Design the hanger that carries one end of a track roller's axle under a chassis rail. Two hangers hold each roller.

Datum is the axle's axis. The rail's flat underside lies 53.5 mm above it, and the track's running face 59.5 mm below. Measured along the axle from the roller's middle, your inner face stands at 56.2 mm, and the rail's flat runs from 55 to 85 mm.

The axle end is 20 mm round with two vertical flats 16 mm apart. We cut it 0.5 mm short of your outer face, where an M10 bolt with a 28 mm washer keeps it in. The roller must come out downwards with its axle and covers on.

Worst case, one roller carries a whole side of the machine: 2.15 kN upwards and 1.5 kN along the axle on each hanger. It works in mud and stones. We need 720 a year.

The roller has to drop out, yet the load pushes up. So the axle sits in a slot that is open at the bottom, and the closed upper end takes the load. The bolt keeps the axle from falling out and passes side load to the hanger.

A flat 6 mm plate of S235, laser-cut and welded to the rail, does this without machining. The slot is 16.4 mm wide, 0.2 mm clear of each flat, so the axle can't turn. Its upper end has the axle's 10 mm radius, and the mouth flares to help the axle in. The axle ends 0.5 mm short, so pressure in the seat is about 2,150 / (16 × 5.5) = 24 MPa.

The sideways load sets the outline. At the rail it bends the plate with 1.5 kN × 53.5 mm = 80 N m. A foot 90 mm wide has 90 × 6² / 6 = 540 mm³, so 148 MPa. A 60 mm foot would reach 223 MPa, close to yield. From there the flanks taper to a nose of 22 mm radius, which leaves about 15 mm of metal on each side of the slot at the axle's height.

CAD program (FreeCAD, mm):

```python
"""Roller hanger."""

import math
import FreeCAD as App
import Part
from FreeCAD import Vector

AXLE_Z = 200  # sprockets and idlers above the floor
TRACK_T = 40  # from the running face to the top of a lug
ROLLER_D = 120
SQUEEZE = 0.5  # a roller sinks so far into the rubber
ROLLER_Z = TRACK_T + ROLLER_D / 2 - SQUEEZE
BEARING = (20, 47, 14)  # sealed ball bearing 6204-2RS: bore, outside, width
SLOT_W = 16.4
SLOT_FLARE = (10, 3)
BOX_HALF = 103
MOUNT_GAP = 4  # between the gearbox and the frame under it
PLATE = 6
CROSS_H = 60
SOLE_Z = AXLE_Z - BOX_HALF - MOUNT_GAP
RAIL_Z = SOLE_Z + CROSS_H
HANGER_FOOT = 90
HANGER_R = 22


def polar(r, degrees):
    return r * math.cos(math.radians(degrees)), r * math.sin(math.radians(degrees))


def sketch_axle_slot(length):
    """Its round end seats the axle, its flanks hold the flats, and its flared mouth opens toward -y."""
    half, (flare_l, flare) = SLOT_W / 2, SLOT_FLARE
    r = BEARING[0] / 2
    top = math.sqrt(r**2 - half**2)
    # the flare runs on to twice its length, clear of the plate's edge
    sides = Part.makePolygon([
        Vector(-half, top),
        Vector(-half, flare_l - length),
        Vector(-half - 2 * flare, -length - flare_l),
        Vector(half + 2 * flare, -length - flare_l),
        Vector(half, flare_l - length),
        Vector(half, top),
    ])
    seat = Part.Arc(Vector(half, top), Vector(0, r), Vector(-half, top)).toShape()
    return Part.Face(Part.Wire(sides.Edges + [seat]))


reach = RAIL_Z - ROLLER_Z

flank = math.atan2(reach, HANGER_FOOT / 2) - math.acos(HANGER_R / math.hypot(reach, HANGER_FOOT / 2))
x, y = polar(HANGER_R, math.degrees(flank))
sides = Part.makePolygon([
    Vector(x, y),
    Vector(HANGER_FOOT / 2, reach),
    Vector(-HANGER_FOOT / 2, reach),
    Vector(-x, y),
])
nose = Part.Arc(Vector(-x, y), Vector(0, -HANGER_R), Vector(x, y)).toShape()
hanger = Part.Face(Part.Wire(sides.Edges + [nose])).extrude(Vector(0, 0, PLATE))
hanger = hanger.cut(sketch_axle_slot(HANGER_R).extrude(Vector(0, 0, PLATE)))

result = hanger
Part.show(result)
```
